Foosball players count goals by sliding beads along a level wire on top of the table. A post holds each end of that wire.

Datum: the post's centre, on the table top.
- Wire: 5 mm steel; its end lies 5 mm from the post's centre.
- Beads are 31 mm across and must clear the table top by at least 5 mm. They stop against the post, whose face should be 10 to 14 mm from its centre.
- Under the centre there is a 2.8 mm pilot hole, 22 mm deep, in a 25 mm plywood deck, below a 1 mm facing with a 4.5 mm hole.
- Height: 40 mm at most, so that sleeves do not catch.
- Loads: beads flicked against it, and knocks from hands.
- It shows, so no fixing may be seen from the side.
- 1,200 a year, all alike.

Beads and hands knock this post, and it is in full view, so I chose black ABS, which is tough and moulds with a good surface. At 1,200 a year a simple two-part mould is enough; the wire's hole is drilled afterwards, which saves a side core.

The post is an eight-sided block, 25 mm across flats and 34 mm high, with 1.5° of taper for the mould. A flat face meets the beads. The inside is cored from below to 3 mm walls, so that the faces do not sink.

A boss in the middle takes one 4 x 55 mm countersunk wood screw from above. It passes 21 mm below the post, within the 22 mm pilot.

The wire's hole is 5.1 mm across at a height of 22 mm, which leaves 6.5 mm under the beads. The wire's end stops just short of the boss. With a post at each end, it cannot slide out.

The part in OpenSCAD (millimetres):

```openscad
// Score post.

$fn = 96;

SCREW_CLEAR = 4.5;
SCREW_HEAD = 8;
FACET = 22.5;
DRAFT = 1;
POST_AF = 25;
POST_H = 34;
POST_TAPER = 1.5;
POST_WALL = 3;
POST_BOSS = 8;
WIRE_Z = 22;
WIRE_HOLE = 5.1;
CHAMFER = 1;
EPS = 0.01;

// An octagonal prism with flats square to X and Y, from height z1 to z2.
// across_flats is its size at z = 0; a taper narrows it upwards.
module octagon(across_flats, z1, z2, taper = 0) {
    translate([0, 0, z1])
        rotate(FACET)
            cylinder(
                h = z2 - z1,
                d1 = (across_flats - 2 * z1 * tan(taper)) / cos(FACET),
                d2 = (across_flats - 2 * z2 * tan(taper)) / cos(FACET),
                $fn = 8
            );
}

// A round piece from its [radius, height] corners.
module turned(profile) {
    rotate_extrude()
        polygon(profile);
}

module post_boss() {
    slope = tan(0.6 * DRAFT);
    turned([
        [0, -1],
        [POST_BOSS / 2 - slope, -1],
        [POST_BOSS / 2 + POST_H * slope, POST_H],
        [0, POST_H]
    ]);
}

module post_hollow() {
    difference() {
        octagon(POST_AF - 2 * POST_WALL, -EPS, POST_H - POST_WALL, POST_TAPER);
        post_boss();
    }
}

module post_screw_hole() {
    turned([
        [0, -EPS],
        [SCREW_CLEAR / 2, -EPS],
        [SCREW_CLEAR / 2, 0],
        [SCREW_CLEAR / 2 + 0.35, POST_H - 1.4],
        [SCREW_HEAD / 2, POST_H],
        [SCREW_HEAD / 2, POST_H + EPS],
        [0, POST_H + EPS]
    ]);
}

module score_post_blank() {
    top_af = POST_AF - 2 * POST_H * tan(POST_TAPER);
    difference() {
        // The chamfer is measured along the sloping sides.
        hull() {
            octagon(POST_AF, 0, POST_H - CHAMFER * cos(POST_TAPER), POST_TAPER);
            octagon(top_af - 2 * CHAMFER, 0, POST_H);
        }
        post_hollow();
        post_screw_hole();
    }
}

module wire_hole() {
    translate([0, POST_AF / 2, WIRE_Z])
        rotate([90, 0, 0])
            cylinder(h = POST_WALL + 2, d = WIRE_HOLE);
}

difference() {
    score_post_blank();
    wire_hole();
}
```
